Two of these stubs, one from each side, form the pivot between a robot's arm and its wrist housing. All distances run outward from the arm's middle plane. A spacer between the stubs ends at 50 mm, and an M16 rod through both clamps them on it. A taper roller bearing of 50 mm bore has its inner ring's back face at 70.05. A seal for a 62 mm shaft lies from 72 to 80. The wrist housing has a 65 mm bore from 89 to 150, to which the stub must be tied. Outside, a cap with a 54 mm bore from 167 to 187 is pushed on by hand. It must seal, and two 4 mm screw points at 181.5 lock it; their screws are set in thread locker, which seals their holes. The nearer bearing carries about 17 kN. The pivot swings slowly and is hosed down. 800 a year.

Everything here is round and on one line, so it is turned from tempered 42CrMo4 bar, ground where it fits, and blackened.

From the inside out, the diameters grow in the order of assembly: 50.02 for the bearing, 62 for the seal, 65.03 for the housing. The step at 70.05 backs the inner ring, so that the spacer's length sets the preload. The 0.03 of interference in the housing starts some 64 mm from home, so a longer M16 rod pulls the stub in first; the clamping rod ends at 150, meets its nut only in the last 19 mm, and draws the stub home. Outside the bore an M60x2 thread takes a ring nut against the housing.

The nose is 53.9 mm for the cap. One groove, 4 wide and 49.2 across, holds an O-ring; a second, 48 across from 179 to 184, catches the screw points. The 17.5 mm bore opens to 40 mm at 128, so that the rod's nut lies inside. At the 62 mm neck 17 kN bends with 0.44 kN m, about 19 MPa.

CAD program (CadQuery, mm):

```python
"""Wrist journal."""

import cadquery as cq

SNUG = 0.03
SEAT = 0.02
GLAND = 2.4  # depth of a groove, 4 wide, that squeezes a 3 mm O-ring by a fifth
GREASE_RING = 0.3
EDGE = 0.8

seat_r = (50 + SEAT) / 2
seat_top = 69.75 + GREASE_RING
journal_r = (65 + SNUG) / 2
spigot_r = 53.9 / 2
groove_r = (54 - 2 * GLAND) / 2

# The half section, as corners (radius, z)
outside = [
    (seat_r - EDGE, 50),
    (seat_r, 50 + EDGE),
    (seat_r, seat_top),
    (31 - EDGE, seat_top),
    (31, seat_top + EDGE),
    (31, 85),
    (journal_r, 85 + EDGE),
    (journal_r, 144),
    (28.5, 144),
    (28.5, 148),
    (30, 148),  # KM12 thread
    (30, 166 - EDGE),
    (30 - EDGE, 166),
    (spigot_r, 166),
    (spigot_r, 171),
    (groove_r, 171),
    (groove_r, 175),
    (spigot_r, 175),
    (spigot_r, 179),
    (24, 179),
    (24, 184),
    (spigot_r, 184),
    (spigot_r, 187 - EDGE),
    (spigot_r - EDGE, 187),
]
bore = [
    (8.75 + EDGE, 50),
    (8.75, 50 + EDGE),
    (8.75, 128 - EDGE),
    (8.75 + EDGE, 128),
    (20, 128),
    (20, 187 - EDGE),
    (20 + EDGE, 187),
]

result = (
    cq.Workplane("XZ")
    .polyline(outside + bore[::-1])
    .close()
    .revolve(360, (0, 0), (0, 1))
)
```
